Coolant must stay out of a servo motor's position sensor, which this part covers and whose connector it carries. From its seat on a flat metal base, the sensor inside is 85 mm across, with plugs up to 43 mm and leads bending above them; a seal ring of 106 mm bore and 2 mm cord lies on the seat, round a spigot 100 mm across and 3 mm high. Four M4 screws, pulling 1.25 kN each, pass through to the motor on a 122 mm circle, one of them 22.5° clockwise from the connector as seen from the cap's closed end, and four 2.9 mm tapping screws come up through the base between them. A receptacle with a 38.1 mm square flange, screws on a 29.4 mm square and a 28.6 mm rear shell sits on the side on a 1 mm rubber gasket, centred 22.5 mm from the seat; the gasket's underside lies 69 mm from the axis. Outside, 130 mm of width and 80 mm of length are free; 20,000 a year.

A closed shell with a side connector can leave the mould complete, so it is moulded in PBT-GF30, 3 mm thick with 0.6° draft. A slide forms the connector's pad and holes.

Eight flutes of 8 mm radius sink into the corners and make room for the screws. Each ends in a lug 8 mm high. Four lugs have 6 mm holes for brass sleeves, so the 1.25 kN does not creep into the plastic; four have 2.3 mm holes for the tapping screws.

The seal's groove is 1.55 mm deep and squeezes the cord by 22 %. The inside corners beside the flutes would reach the groove if they were sharp. A 9 mm radius leaves about 0.85 mm there.

The neck under the 38 mm pad is cored out from the seat. The cap is 55 mm long, which leaves room for the leads over the plugs.

The part in CadQuery (millimetres):

```python
"""Cap."""

import math
import cadquery as cq

TIE_TURN = 22.5
PIN_TURN = 67.5
DRAFT = 1
GROOVE_W = 2.7
GROOVE_DEPTH = 1.55
CAP_RING = 106
RING_STRETCH = 1.2  # each ring is stretched over its groove's inner wall, and stays there when the joint is open
CAP_GROOVE_R = (CAP_RING + RING_STRETCH + GROOVE_W) / 2
LUG_R = 4.5
LUG_CIRCLE = 122
CAP_L = 55
CAP_FLATS = 108.5
CAP_WALL = 3
CAP_DRAFT = 0.6
RIM_FLATS, RIM_T, RIM_BLEND, LUG_H, FLUTE_R = 122, 2.5, 1.2, 8, 8
CAP_ROOM_R = 9  # rounds the inside beside each flute, and leaves the O-ring's groove its inner wall
SLEEVE_D = 6
PILOT_HOLE = 2.3
PAD_SCREW_DEPTH = 14
SIGNAL_HOLE_R = 9
NECK_POCKET, NECK_POCKET_Y = (26, 2.2, 4.5), 58.3  # cores out the neck
PAD, PAD_Z, PAD_TOP, PAD_FOOT, NECK, SIGNAL_HOLE = 38, 22.5, 69, 61, 34, 29.5
SIGNAL_SHELL = (38.1, 29.4, 31.75, 28.6)


def lean(height, angle):
    return height * math.tan(math.radians(angle))


def polar(radius, angle):
    return radius * math.cos(math.radians(angle)), radius * math.sin(math.radians(angle))


def circle_of(diameter, count, start=0):
    return [polar(diameter / 2, start + 360 * k / count) for k in range(count)]


def octagon(flats, corner, z, bites=()):
    """The body's outline at height z, less round bites (places, radius)."""
    shape = cq.Sketch().regularPolygon(flats / 2 / math.cos(math.radians(22.5)), 8, 22.5)
    for places, radius in bites:
        shape = shape.push(places).circle(radius, mode="s").reset().clean()
    shape = shape.reset().vertices().fillet(corner).reset()
    return cq.Workplane("XY", origin=(0, 0, z)).placeSketch(shape)


def pilot_holes(places, depth):
    """Drafted cores that start at these places and have the pilot hole's diameter at their tips."""
    return places.circle(PILOT_HOLE / 2 + lean(depth, 0.5)).extrude(depth, taper=0.5)


CAP_HOLES, BASE_HOLES = circle_of(LUG_CIRCLE, 4, PIN_TURN), circle_of(LUG_CIRCLE, 4, TIE_TURN)


def cap_section(z, wall=0):
    """The cap's fluted outline at z: outside, or inside a wall."""
    slope = lean(CAP_L - z, CAP_DRAFT)
    return octagon(
        CAP_FLATS + 2 * (slope - wall),
        CAP_ROOM_R if wall else 1.5,
        z,
        [(CAP_HOLES + BASE_HOLES, FLUTE_R + wall - lean(CAP_L / 2 - z, CAP_DRAFT))],
    )


def cap_room():
    room = cap_section(-1, CAP_WALL).extrude(CAP_L - CAP_WALL + 1, taper=CAP_DRAFT)
    return room.faces(">Z").edges().fillet(0.8)


def signal_hole():
    """The cored way from the signal receptacle down into the cap."""
    mouth = cq.Sketch().rect(SIGNAL_HOLE, SIGNAL_HOLE + 1).vertices().fillet(SIGNAL_HOLE_R).reset()
    plane = cq.Plane((0, PAD_TOP + 1, PAD_Z), (1, 0, 0), (0, -1, 0))
    return cq.Workplane(plane).placeSketch(mouth).extrude(23, taper=CAP_DRAFT)


def neck_outline(z, half):
    """The neck's outline at height z, which widens to carry the pad."""
    wide = half + (PAD - NECK) / 2
    side = [(half, 49), (half, PAD_FOOT - 3), (wide, PAD_FOOT - 1), (wide, PAD_FOOT)]
    corners = side + [(-x, y) for x, y in reversed(side)]
    return cq.Wire.makePolygon([cq.Vector(x, y, z) for x, y in corners], close=True)


groove = CAP_GROOVE_R
pad = cq.Plane((0, PAD_FOOT, PAD_Z), (1, 0, 0), (0, 1, 0))

cap = cap_section(0).extrude(CAP_L, taper=CAP_DRAFT).faces(">Z").edges().chamfer(0.4)
cap = cap.union(octagon(RIM_FLATS, LUG_R, 0).extrude(RIM_T, taper=2))
rim_top = cap.faces("|Z").filter(lambda f: abs(f.Center().z - RIM_T) < 0.01).val()
cap = cap.newObject(rim_top.innerWires()[0].Edges()).fillet(RIM_BLEND)

lugs = (
    cq.Workplane("XY")
    .polarArray(LUG_CIRCLE / 2 - 2.5, TIE_TURN, 360, 8)
    .slot2D(5 + 2 * LUG_R, 2 * LUG_R)
    .extrude(LUG_H, taper=1)
)
cap = cap.union(lugs)

neck = cq.Solid.makeLoft(
    [
        neck_outline(0, NECK / 2 + lean(PAD_Z + PAD / 2, CAP_DRAFT)),
        neck_outline(PAD_Z + PAD / 2, NECK / 2),
    ],
    True,
)
cap = cap.union(cq.Workplane(obj=neck))
pad_face = cq.Sketch().rect(PAD, PAD).vertices().fillet(1.5).reset()
cap = cap.union(cq.Workplane(pad).placeSketch(pad_face).extrude(PAD_TOP - PAD_FOOT, taper=1))

cap = cap.cut(cap_room()).cut(signal_hole())

ring_groove = (
    cq.Workplane("XZ")
    .polyline([
        (groove - GROOVE_W / 2, 0),
        (groove + GROOVE_W / 2, 0),
        (groove + GROOVE_W / 2 - 0.1, GROOVE_DEPTH),
        (groove - GROOVE_W / 2 + 0.1, GROOVE_DEPTH),
    ])
    .close()
    .revolve(360, (0, 0, 0), (0, 1, 0))
)
cap = cap.cut(ring_groove)

pocket = (
    cq.Workplane("XY")
    .center(0, NECK_POCKET_Y)
    .slot2D(*NECK_POCKET[:2])
    .extrude(NECK_POCKET[2], taper=DRAFT)
)
cap = cap.cut(pocket)

cap = cap.cut(cq.Workplane("XY").pushPoints(CAP_HOLES).circle(SLEEVE_D / 2).extrude(LUG_H))
cap = cap.cut(pilot_holes(cq.Workplane("XY").pushPoints(BASE_HOLES), LUG_H))

pad_top = cq.Plane((0, PAD_TOP, PAD_Z), (1, 0, 0), (0, -1, 0))
pad_screws = cq.Workplane(pad_top).rarray(SIGNAL_SHELL[1], SIGNAL_SHELL[1], 2, 2)
cap = cap.cut(pilot_holes(pad_screws, PAD_SCREW_DEPTH))

result = cap
```
